Two 35 × 47 × 7 lip seals keep gritty water out of the bearings of an upright slurry pump, and they need a running surface that can be renewed without scrapping the shaft. The shaft turns at 1,420 rpm and is 29.96 mm in diameter there; measured down from the lower face of the circlip under its bearing, that diameter runs for 27.8 mm, the seals' lips touch at 8.5 and 19.5 mm, and a rubber slinger begins at 31.5 mm. The seals are pushed on from below, grease lies between them, grit collects at the lower one, and 200 pumps are built a year.

Grit that lodges under a lip grinds whatever turns against it, at π × 0.035 m × 1,420 / 60 = 2.6 m/s. The sleeve is therefore of stainless 420, turned and hardened right through: it resists both grit and water.

Outside it is Ø35 for the seals. That track is ground without traverse, since a spiral left by the wheel would pump liquid past the lips. The 30 mm bore leaves 0.04 mm on the shaft's diameter for retaining compound, which holds the sleeve, seals the joint and lets go when heated.

At 26 mm long, the sleeve butts against the circlip and ends 5.5 mm above the slinger. Its foot is a 20° cone from Ø33 to Ø35, up which the lips ride as the seals are pushed on. The full diameter begins nearly 4 mm below the lower lip.

The part in OpenSCAD (millimetres):

```openscad
// Wear sleeve.

$fn = 96;

BEARING_BORE = 30;
// the seals run on this hardened sleeve, which can be changed
WEAR_SLEEVE_D = 35;
WEAR_SLEEVE_L = 26;

// The wear sleeve; the seals' lips ride up the cone at its foot.
// z = 0 is the foot and z points up; the circlip's lower face is at z = 26.
module wear_sleeve() {
    bore = BEARING_BORE / 2;
    track = WEAR_SLEEVE_D / 2;
    rotate_extrude()
        polygon([
            [bore + 0.4, 0],
            [track - 1, 0],
            [track, 1 / tan(20)],
            [track, WEAR_SLEEVE_L],
            [bore + 0.4, WEAR_SLEEVE_L],
            [bore, WEAR_SLEEVE_L - 0.4],
            [bore, 0.4]
        ]);
}

wear_sleeve();
```
